A rack of controllers is lowered onto a cabinet's polypropylene floor and has to be held there, yet come out again for service. One fixed cleat at its front and one at its rear do this.

The rack's foot has a cross plate at each end, 10 mm thick, whose inner faces are 290 mm apart. Each cleat stands on the floor against such an inner face. M5 screws come through the cross plate 25 mm above the floor, 92 mm to each side of the middle, and reach 10 mm beyond it. The rack's side plates are 263 mm apart and come down past the cleat's ends.

The rack weighs up to 15 kg, with its centre 350 mm above the floor. Allow for a jolt of 1 g from front to back while the machine is wheeled. The cabinet is dry. 300 cleats a year.

The jolt tries to tip the rack: 147 N × 350 / 290 = 177 N of lift at most at one cleat, or 89 N for each screw. Plastic can take that, so the cleat is polypropylene like the floor, routed from plate and hot-gas welded down. No screw has to pass through the floor.

It is 15 mm thick and tapped M5 right through. The screws fill 10 mm of thread and cannot bottom. The lift presses each screw on the plastic with 89 / (5 × 10) = 1.8 MPa.

The height of 40 mm leaves 15 mm above the screws' centres, and the 25 mm below them keep the threads away from the weld.

At 240 mm long, the cleat gives a long weld and still stops 11.5 mm short of each side plate, so the rack drops over it without catching. The weld runs along the side away from the cross plate and across the ends only: the cross plate comes down to the floor against the other side, and a bead there would hold it off. The screws go in from outside the rack, where a key can reach them.

CAD program (build123d, mm):

```python
"""Rack cleat, drawn lying flat: x runs along it from its middle, y is the height above the floor, and the face at z = 15 meets the cross plate."""

from build123d import *

UP = (Align.CENTER, Align.CENTER, Align.MIN)
PP_THICK = 15
APRON_SCREWS = [(-92, 25), (92, 25)]


def rect(x0, x1, y0, y1, r=0):
    return [(x0, y0, r), (x1, y0, r), (x1, y1, r), (x0, y1, r)]


def outline(corners):
    """A sketch through corners (x, y) or (x, y, radius)."""
    if sum(a[0] * b[1] - b[0] * a[1] for a, b in zip(corners, [*corners[1:], corners[0]])) < 0:
        corners = corners[::-1]
    with BuildSketch() as sketch:
        Polygon(*[c[:2] for c in corners], align=None)
        for x, y, r in [c for c in corners if len(c) > 2 and c[2]]:
            fillet(sketch.vertices().sort_by_distance((x, y, 0))[0], r)
    return sketch.sketch


def level(points, z):
    return [(x, y, z) for x, y in points]


def drill(places, d, depth, along=(0, 0, -1), mode=Mode.SUBTRACT):
    with Locations(*[Plane(p, z_dir=along).location for p in places]):
        Cylinder(d / 2, depth, align=UP, mode=mode)


def pad(corners, z0, z1, mode=Mode.ADD):
    extrude(Plane.XY.offset(z0) * outline(corners), amount=z1 - z0, mode=mode)


def plate(corners, t, *holes, windows=()):
    """A flat piece from z = 0 to t; holes are (diameter, places)."""
    with BuildPart() as piece:
        pad(corners, 0, t)
        if windows:
            extrude(Sketch([outline(window).face() for window in windows]), amount=t, mode=Mode.SUBTRACT)
        for d, places in holes:
            drill(level(places, t), d, t)
    return piece.part


result = plate(rect(-120, 120, 0, 40), PP_THICK, (5, APRON_SCREWS))
```
